Under a drone's power board, one conductor per pole spreads the battery's current to four motors.
- Datum: middle of the conductor, x along the board.
- Battery post: soldered in an 8.4 mm hole at x = 14 mm.
- Motor pins: soldered in 7 mm holes at x = ±54 and ±82 mm. All holes lie on one line.
- Current: 142 A to each motor at full thrust for seconds, 41 A in hover.
- The opposite pole's conductor lies parallel, 20 mm away centre to centre and turned end for end. Keep 5 mm between them.
- On the other side, fuse bodies begin 8.5 mm from the centre line.
- Room: 196 mm long, 10 mm deep under the board.
- Both are cast in resin after soldering.
- 4,000 a year.

Two motors lie on each side of the battery post, so the bar carries at most 2 x 142 = 284 A. I make it of copper, 14 x 3 mm: 42 mm2 between the holes, or 6.8 A/mm2 at the peak. The whole bar then sheds about 4 W for a few seconds, and far less in hover.

The 14 mm width leaves 6 mm to the opposite bar and 1.5 mm to the fuses. A length of 180 mm leaves 8 mm beyond the centres of the outer holes.

It is a flat strip with five holes, so laser cutting from sheet makes it without a tool. Tumbling takes off the burrs, and 8 µm of tin helps the solder wet it. The battery hole is off centre by 14 mm, so the same bar turned end for end serves the other pole.

CAD program (build123d, mm):

```python
"""Busbar."""

from math import radians, sin, tan
from build123d import *

CUT = Mode.SUBTRACT
BATTERY_POLE_X = 14
MOTOR_POLES_X = (54, 82)
BUSBAR, BATTERY_POLE, MOTOR_POLE = (180, 14, 3), 8.4, 7  # the bar, and its holes, in which the shanks of tapped M8 posts and of the bullets are soldered


def outline(points, r=0):
    """A sketched polygon; its corners are rounded by r, or by a point's third number."""
    points = [(p[0], p[1], p[2] if len(p) > 2 else r) for p in points]
    if sum(a[0] * b[1] - b[0] * a[1] for a, b in zip(points, [*points[1:], points[0]])) < 0:
        points = points[::-1]
    corners = [rounded(Vector(a[:2]), Vector(b[:2]), Vector(c[:2]), b[2]) for a, b, c in neighbours(points)]
    edges = []
    for arc, following in zip(corners, [*corners[1:], corners[0]]):
        if arc[0] != arc[2]:
            edges.append(Edge.make_three_point_arc(*arc))
        edges.append(Edge.make_line(arc[2], following[0]))
    face = Face(Wire(edges))
    face.corners = points
    return face


def neighbours(points):
    return zip([points[-1], *points], points, [*points[1:], points[0]])


def rounded(a, b, c, r):
    """Start, middle and end of the arc of radius r in the corner b."""
    u, v = (a - b).normalized(), (c - b).normalized()
    half = radians(u.get_angle(v)) / 2
    return (b + u * (r / tan(half)), b + (u + v).normalized() * (r / sin(half) - r), b + v * (r / tan(half))) if r else (b, b, b)


def oblong(x0, x1, y0, y1, r=0):
    return outline([(x0, y0), (x1, y0), (x1, y1), (x0, y1)], r)


def disc(d, x=0, y=0):
    with BuildSketch() as sketch:
        with Locations((x, y)):
            Circle(d / 2)
    return sketch.face()


def inset(points, by):
    """An anticlockwise polygon with each side moved inward; corner radii follow."""
    moved = []
    for a, b, c in neighbours(points):
        u, v = Vector(b[0] - a[0], b[1] - a[1]).normalized(), Vector(c[0] - b[0], c[1] - b[1]).normalized()
        radius = [r and max(r - by * (1 if u.cross(v).Z > 0 else -1), 0.2) for r in b[2:]]
        moved.append((b[0] - by * (u.Y + v.Y) / (1 + u.dot(v)), b[1] + by * (u.X + v.X) / (1 + u.dot(v)), *radius))
    return moved


def pad(sketch, start, end, draft=0, on=Plane.XY, mode=Mode.ADD):
    """Extrudes a sketch between two heights over a plane; with draft, an outline narrows toward the end."""
    if draft:
        narrow = outline(inset(sketch.corners, abs(end - start) * tan(radians(draft))))
        return loft([on.offset(start) * sketch, on.offset(end) * narrow], ruled=True, mode=mode)
    return extrude(on.offset(min(start, end)) * sketch, abs(end - start), on.z_dir, mode=mode)


def busbar_holes():
    return [(BATTERY_POLE, BATTERY_POLE_X, 0), *[(MOTOR_POLE, side * x, 0) for x in MOTOR_POLES_X for side in (1, -1)]]


def busbar_plan():
    return oblong(-BUSBAR[0] / 2, BUSBAR[0] / 2, -BUSBAR[1] / 2, BUSBAR[1] / 2, 2)


with BuildPart() as bar:
    pad(busbar_plan(), 0, BUSBAR[2])
    for hole in busbar_holes():
        pad(disc(*hole), 0, BUSBAR[2], mode=CUT)

result = bar.part
```
